The lid of a cooled transport box must keep its contents from jumping in rough air or a hard landing. This part sits on the lid's inner face and comes off with the lid.

Datum: the lid's inner face, facing down, and the box's centre line.

- Lid face: flat to 127 mm from the centre on all sides.
- Two cold packs stand upright at y = ±92, each 130 mm along x and 18 mm along y. Their tops lie 22 mm below the face. They weigh 450 g each and must be held down.
- An organ bag of up to 6 kg lies between them, and must not strike the hard lid.
- On one wall a temperature logger reaches in to 124 mm from the centre, up to 17 mm below the face.
- Cold and damp, and wiped clean after use. Quantity: 12 a year.

The packs leave a gap of 22 mm under the lid, so the pad has to be thicker than that and soft enough to give. I cut it from 25 mm closed-cell foam, which can be wiped and doesn't take up water. With the lid shut, the packs press about 3 mm into it, roughly an eighth of its thickness. That holds them down without much push on the lid.

It is one square of 222 mm rather than two strips, so that it also lies over the bag. The packs' outer faces stand 101 mm from the centre, and the pad covers them with 10 mm to spare. Its edge lies 111 mm out. That keeps 13 mm to the logger, which would otherwise be in its way, as the pad hangs lower than the logger's top. The corners are rounded by 20 mm.

The part in FreeCAD (millimetres):

```python
"""Lid pad. Presses on the cold packs and the organ's bag. Its lower face is at z = 0, and the lid's inner face at z = 25."""

import FreeCAD as App
import Part
from FreeCAD import Vector

BOX_CORNER = 20
LID_PAD = (222, 25)

half = LID_PAD[0] / 2
corner = BOX_CORNER
thickness = LID_PAD[1]

pad = Part.makeBox(2 * half, 2 * half, thickness, Vector(-half, -half, 0))
upright_edges = [
    e for e in pad.Edges
    if abs(e.Vertexes[0].Z - e.Vertexes[-1].Z) > thickness / 2
]

result = pad.makeFillet(corner, upright_edges)
Part.show(result)
```
